Four of these throw the snow out of a blower's drum, 800 a year, turning at 1,200 rpm in a drum of 186 mm inside radius. Each is welded to a 34 mm hub and to the front face of a disc of 170 mm radius; from that face the augers' sweep begins 142 mm ahead. The impeller takes 36 N m, all of which may fall on one blade when it meets a lump of ice.

A flat blade lets snow slide off its front edge, so I want a cupped one, and a single bend does that. It is laser cut from 3 mm S235 and bent once, with no tool of its own.

The tip runs at 179 mm radius, 7 mm from the drum: close enough to sweep it, with room for a welded impeller that isn't quite true. Tip speed is 22.5 m/s. The blade is 90 mm deep over its outer half, where most of the snow is, and only 56 mm at the hub, which leaves the middle open for snow to enter. The front lip is folded 55 degrees and 22 mm long, and brings the blade to about 108 mm from the disc, 34 short of the augers.

At about 0.36 kg and a mean radius of 110 mm it pulls outward with some 0.6 kN, which the welds along hub and disc share.

CAD program (CadQuery, mm):

```python
"""Impeller blade. x is the radius and y runs forward from the disc; the lip cups the snow."""

import math
import cadquery as cq

IMPELLER_R = 179
BLADE_L = 90
IMPELLER_T = 3
IMPELLER_HUB = 34


def fold(radius, angle, leg=0):
    """The point (y, z) at radius and angle around the bend of the lip, moved out along the leg."""
    a = math.radians(angle)
    return (
        BLADE_L + radius * math.sin(a) + leg * math.cos(a),
        -IMPELLER_T + radius * math.cos(a) - leg * math.sin(a),
    )


root, lip = IMPELLER_HUB / 2, (84, IMPELLER_R - 3)
blade = (
    cq.Workplane("XY")
    .polyline([(root, 0), (IMPELLER_R, 0), (IMPELLER_R, BLADE_L - 10), (lip[1], BLADE_L - 6), (lip[1], BLADE_L), (lip[0], BLADE_L), (lip[0], BLADE_L - 6), (root + 14, 56), (root, 56)])
    .close()
    .extrude(IMPELLER_T)
    .edges(cq.selectors.NearestToPointSelector((lip[0], BLADE_L - 6, IMPELLER_T / 2)))
    .fillet(4)
    .edges(cq.selectors.NearestToPointSelector((root + 14, 56, IMPELLER_T / 2)))
    .fillet(6)
)

inner, outer = IMPELLER_T, 2 * IMPELLER_T
folded_lip = (
    cq.Workplane("YZ", origin=(lip[0], 0, 0))
    .moveTo(*fold(outer, 0))
    .threePointArc(fold(outer, 55 / 2), fold(outer, 55))
    .lineTo(*fold(outer, 55, 22))
    .lineTo(*fold(inner, 55, 22))
    .lineTo(*fold(inner, 55))
    .threePointArc(fold(inner, 55 / 2), fold(inner, 0))
    .close()
    .extrude(lip[1] - lip[0])
)

result = blade.union(folded_lip)
```
